Gear under a mower's height knob. It passes on the hand's turn, clicks into seven positions 47.5° apart, and ends the travel at ±142.5°.

Datum: knob axis, housing top; Z up.
- Housing stub: 12 mm across, 6 high.
- Ball plunger, 6 to 12 N, at (−23, 0): face at Z 9, 5 mm ball up to 1.5 proud. Its boss, 10.2 across, may serve as the stop.
- Driven pinion: PA6, 14 teeth, module 2, 20°, Z 6.3 to 12, 48 mm away; backlash 0.35. Its larger gear lies below Z 6.3.
- Plate above: Z 12.25, with an opening for a 28 mm shaft, 28.8 across, narrowing to 28.3 at its top, Z 17.9, and bevelled to 30.8 at its underside.
- O-ring for a 28 mm shaft at Z 19.
- Knob: pushed on from above, down to a seat at Z 27, with four 2.7 mm dogs between Z 29 and 34 and a 3.5 mm screw.

Hand torque 1 N·m; rain above the O-ring; 20,000 a year.

With the pinion 48 mm away, this gear has 34 teeth. They are 5 mm wide, from Z 7 to 12, so they clear the idler's big gear by 0.7 mm. One newton metre gives 1 / 0.034 = 29 N on a tooth, about 8 MPa. Acetal runs dry on the PA6 pinion and on the housing's stub, and moulding gives every feature in one piece.

A sleeve turns on the stub. Above the teeth a tube, 28 mm across where the O-ring sits, rises to Z 34. Four slots in its rim take the knob's dogs, and a post inside takes the screw.

The web is 2.5 mm thick. Seven 4 mm holes at radius 23 catch the ball. At 6 N it holds 8 N × 23 mm = 180 N·mm.

Two ribs under the web run in from the rim and meet the plunger's boss at the ends of travel. The hand's force, 43 N there, then goes into the housing and not through the gears. Their inner ends run into the sleeve's wall. Ribs 2.5 mm shorter would stop about 0.25 mm short of the sleeve, and the mould's steel would be too thin in that slit.

The model, in CadQuery:

```python
"""Knob gear. Z = 0 lies 156 under the housing's top (OVAL_TOP)."""

import math
import cadquery as cq

WALL = 2.5
DRAFT = 1
LEAD_IN = 0.5
BLEND = WALL / 2
SIDES = (1, -1)
BIG_PILOT_D = 2.8
CUT_TRAVEL = 15
OVAL_TOP = 156
MODULE, KNOB_TEETH, PINION_TEETH, IDLER_TEETH, SCREW_TEETH, BACKLASH = 2, 34, 14, 26, 20, 0.35
LEAD = 12
HIGH_GEAR = (163, 168)
KNOB_TRAVEL = CUT_TRAVEL / LEAD * 360 * SCREW_TEETH / IDLER_TEETH * PINION_TEETH / KNOB_TEETH
DETENTS = 7
DETENT_R = 23
DETENT_D = 4
PLUNGER_BOSS_D = 10.2
COUPLING_D = 28
COUPLING_Z = 190
KNOB_SEAT_Z = 183


def slope(degrees):
    return math.tan(math.radians(degrees))


def peg(d, z0, z1, draft=DRAFT):
    """A boss or core pin, d across at z0; it narrows toward z1 by its draft."""
    height = abs(z1 - z0)
    cone = cq.Solid.makeCone(d / 2, d / 2 - height * slope(draft), height, cq.Vector(0, 0, z0), cq.Vector(0, 0, z1 - z0))
    return cq.Workplane(obj=cone)


def gear(teeth, z0, z1):
    """Involute spur teeth, 20 degrees, with one tooth on +X."""
    pitch, angle = MODULE * teeth / 2, math.radians(20)
    base, root, tip = pitch * math.cos(angle), pitch - 1.25 * MODULE, pitch + MODULE
    start = max(base, root + 0.3)
    middle = (start + tip) / 2

    def flank(k, r, side):
        roll = math.acos(min(base / r, 1))
        turn = 2 * math.pi * k / teeth + side * (math.pi / (2 * teeth) - BACKLASH / (4 * pitch) + math.tan(angle) - angle - math.tan(roll) + roll)
        return (r * math.cos(turn), r * math.sin(turn))

    outline = cq.Workplane("XY", origin=(0, 0, z0)).moveTo(*flank(0, root, -1))
    for k in range(teeth):
        outline = (
            outline.lineTo(*flank(k, start, -1))
            .threePointArc(flank(k, middle, -1), flank(k, tip, -1))
            .lineTo(*flank(k, tip, 1))
            .threePointArc(flank(k, middle, 1), flank(k, start, 1))
            .lineTo(*flank(k, root, 1))
            .lineTo(*flank(k + 1, root, -1))
        )
    return outline.close().extrude(z1 - z0)


def ring(outer, inner, z0, z1, draft=DRAFT):
    """A tube that stands on z0 and thins toward z1."""
    return peg(outer, z0, z1, draft).cut(peg(inner, z0, z1, -draft))


low, high = HIGH_GEAR
web = high - WALL

wheel = (
    gear(KNOB_TEETH, low, high)
    .cut(peg(MODULE * KNOB_TEETH - 10, low, web))
    .union(ring(17.4, 12.3, web, OVAL_TOP, 0.6))
    .union(ring(COUPLING_D + 0.15, COUPLING_D - 5.4, high, COUPLING_Z, 0.6))
    .union(peg(7.6, high, KNOB_SEAT_Z))
)

# the round inside corners on both sides of the web
wheel = wheel.edges(cq.selectors.BoxSelector((-1, -1, web - 0.1), (1, 1, high + 0.1))).fillet(BLEND)

# the coupling's four notches
notch_depth = 6
less = 2 * notch_depth * slope(DRAFT)
notch = (
    cq.Workplane("XY", origin=(COUPLING_D / 2 - 1, 0, COUPLING_Z))
    .rect(6, 2.9)
    .workplane(offset=-notch_depth)
    .rect(6 - less, 2.9 - less)
    .loft(ruled=True)
)
for k in range(4):
    wheel = wheel.cut(notch.rotate((0, 0, 0), (0, 0, 1), 90 * k))

# the screw's pilot, and the lead-in at the sleeve's mouth
lead_in = cq.Solid.makeCone(12.2 / 2 + LEAD_IN, 12.2 / 2, LEAD_IN, cq.Vector(0, 0, OVAL_TOP), cq.Vector(0, 0, 1))
wheel = wheel.cut(peg(BIG_PILOT_D + 0.1, KNOB_SEAT_Z, high, 0.6)).cut(cq.Workplane(obj=lead_in))

# the detents
wheel = (
    wheel.copyWorkplane(cq.Workplane("XY", origin=(0, 0, high)))
    .polarArray(DETENT_R, 180 - KNOB_TRAVEL, 2 * KNOB_TRAVEL, DETENTS)
    .hole(DETENT_D)
)

# two ribs meet the plunger's boss at the ends of the knob's travel, so the hand's force stays out of the gears;
# they end in the sleeve's wall, so that no thin slit is left between
for side in SIDES:
    wheel = wheel.union(
        cq.Workplane("XY")
        .box(24.5, 2, web - low, centered=(True, True, False))
        .translate((17.05, -side * (PLUNGER_BOSS_D / 2 + 1.04), low))
        .rotate((0, 0, 0), (0, 0, 1), side * (180 - KNOB_TRAVEL))
    )

result = wheel
```
